- Two of these go on the inside of a switch's end wall: one is the pivot of a cover catch, the other anchors the catch's spring. 3,000 a year.
- Wall: 2 mm steel with a 6.2 mm hole, open to a tool from both sides.
- As pivot: it carries two washers, each 1.6 mm thick with an 8.4 mm bore, and then the 3 mm catch with an 8.3 mm hole. The catch must swing freely and never come off.
- As anchor: it holds the end loop of an extension spring 6 mm in outside diameter, of 0.8 mm wire, which lies along the wall.
- Load across the axis: spring 18 N, thumb 4 N and cover 14 N, or 36 N at most. On the pivot it acts 4.7 mm from the wall.
- Indoors, dry; never taken apart.

Both places need a short post that stays in a 2 mm wall for good, and one shape can serve them. At 3,000 a year I cold-head it from C10C, which is soft enough to peen in place, and plate it with zinc.

The 8 mm shoulder is 6.5 mm long. The washers and catch take 3.2 + 3 = 6.2 mm, so 0.3 mm remains for free movement. The anchor holds its spring by the head, because an ordinary end loop does not fit round the shoulder: it is 6 - 1.6 = 4.4 mm inside, 3.6 mm too small. A hook bent wide enough, 8.5 mm inside, would see 1.07 x 18 x 4.65 / 0.0503, about 1,780 MPa, and music wire of 2,300 MPa should bear no more than 75% of that, 1,725 MPa, in such a bend. So the head has a 1.6 mm hole, drilled 5.2 mm from the axis before plating. The ordinary loop goes through it and round the 7 - 5.2 - 0.8 = 1 mm of rim outside it. On the anchor the hole is turned toward the spring before peening; on the pivot it may point anywhere. The spring then pulls at the middle of the head, 6.5 + 1 = 7.5 mm from the wall. To make room for the loop, I ask the spring's designer for a body about 6 mm shorter as fitted, which still pulls 18 N, and for a gap of 2.5 mm in the loop, because its end must go through the 2 mm head before the rim is inside. That leaves a hook 4.4 - 2.5 = 1.9 mm deep, which still holds the 1 mm rim.

A 6 mm tenon passes through the wall. The step between the two diameters sits on the sheet, so peening squeezes the wall and not the catch. The tenon starts 4.5 mm longer than the wall is thick, which is just the metal for a closing head of 9 x 2 mm.

The inner head is 14 mm across and 2 mm thick, so it overlaps the catch's hole by almost 3 mm all round. Strength decides nothing here: 36 x 4.7 / 21.2 gives about 8 MPa in the pivot's tenon, and 18 x 7.5 / 21.2 about 6 MPa in the anchor's.

The model, in build123d:

```python
"""Wall rivet."""

from build123d import *

WALL = 2
SHOULDER = 8
TENON = 6
WALL_SHOULDER = 6.5
LOOP_HOLE, LOOP_HOLE_AT = 1.6, 5.2  # for the spring's end loop: diameter, distance from the axis
UP, DOWN = (Align.CENTER, Align.CENTER, Align.MIN), (Align.CENTER, Align.CENTER, Align.MAX)
staked = True
shoulder = WALL_SHOULDER
grip = WALL
staked = staked

with BuildPart() as rivet:
    Cylinder(SHOULDER / 2, shoulder, align=UP)
    with Locations((0, 0, shoulder)):
        Cylinder(7, 2, align=UP)
    with Locations((LOOP_HOLE_AT, 0, shoulder + 2)):
        Hole(LOOP_HOLE / 2, 3)  # through the head only
    Cylinder(TENON / 2, grip if staked else grip + 4.5, align=DOWN)
    if staked:
        with Locations((0, 0, -grip)):
            Cylinder(4.5, 2, align=DOWN)

result = rivet.part
```
